Cold comes up through the steel plate that closes the pump hatch of a chiller tank, whose liquid can be at -15 °C, and this pad insulates the plate so that less room moisture condenses under the pump motor. The plate is 122 x 113 mm with 7 mm corners, its middle 11.5 mm behind the pump's axis, and the motor's flange stands 8 mm above it on four 8 mm spacers at (±26, ±34) mm from that axis. Also from the axis, an 8 mm shaft turns at 2,800 rpm in the centre, two 12 mm pipes rise 45 mm behind it and 22.5 mm to either side, and four M4 nuts, 7 mm across flats, sit at (-40.5, ±47.5) and (63.5, ±47.5) and are undone to change the pump; 2,000 pads a year.

Insulation helps here by keeping damp air off the cold plate, so the pad covers the plate to its edges and fills the full 8 mm up to the motor flange. Closed-cell EPDM foam is used because it does not soak up condensate, which would spoil the insulation. It is die-cut from sheet with all its holes in one stroke.

The holes differ by what passes through them. Those for the motor's spacers are 8 mm, a close fit. The pipes get 14 mm, 1 mm of room all round. The nuts get 10 mm, about 1 mm beyond their corners, so they stay in reach without lifting the foam. Towards the pad's edge 4 mm of foam remains beside them.

Only the shaft needs real distance. Its hole is 20 mm, which leaves 6 mm round the turning steel, enough even if the pad is glued a little off centre.

CAD program (FreeCAD, mm):

```python
"""Pump foam."""

import FreeCAD as App
import Part
from FreeCAD import Vector

SIDES = (-1, 1)
PORT_Y = (-34, 11)
TANK_X = 195
PUMP_FOAM = 8
PUMP = (TANK_X, sum(PORT_Y) / 2)
PIPE_X = 45
PIPE_Y = PORT_Y[1] - PUMP[1]
PUMP_BOLTS = [(a * 26, b * 34) for a in SIDES for b in SIDES]  # the motor's four spacers
PUMP_SHIFT = 11.5
PLATE_SIZE = (122, 113)
HATCH_STUDS = [(PUMP_SHIFT + a * 52, b * 47.5) for a in SIDES for b in SIDES]
PIPE = (12, 1, 24)


def holes(d, *points):
    """Round holes through the layer."""
    return [Part.makeCylinder(d / 2, t + 2, Vector(x, y, -1)) for x, y in points]


t = PUMP_FOAM
stud = 10
bolt = 8
shaft = 20
pipe = PIPE[0] + 2

length, width = PLATE_SIZE
layer = Part.makeBox(length, width, t, Vector(PUMP_SHIFT - length / 2, -width / 2, 0))
layer = layer.makeFillet(7, [e for e in layer.Edges if e.BoundBox.ZLength > t / 2])
layer = layer.cut(
    holes(stud, *HATCH_STUDS)
    + holes(bolt, *PUMP_BOLTS)
    + holes(shaft, (0, 0))
    + holes(pipe, (PIPE_X, -PIPE_Y), (PIPE_X, PIPE_Y))
)

result = layer
Part.show(result)
```
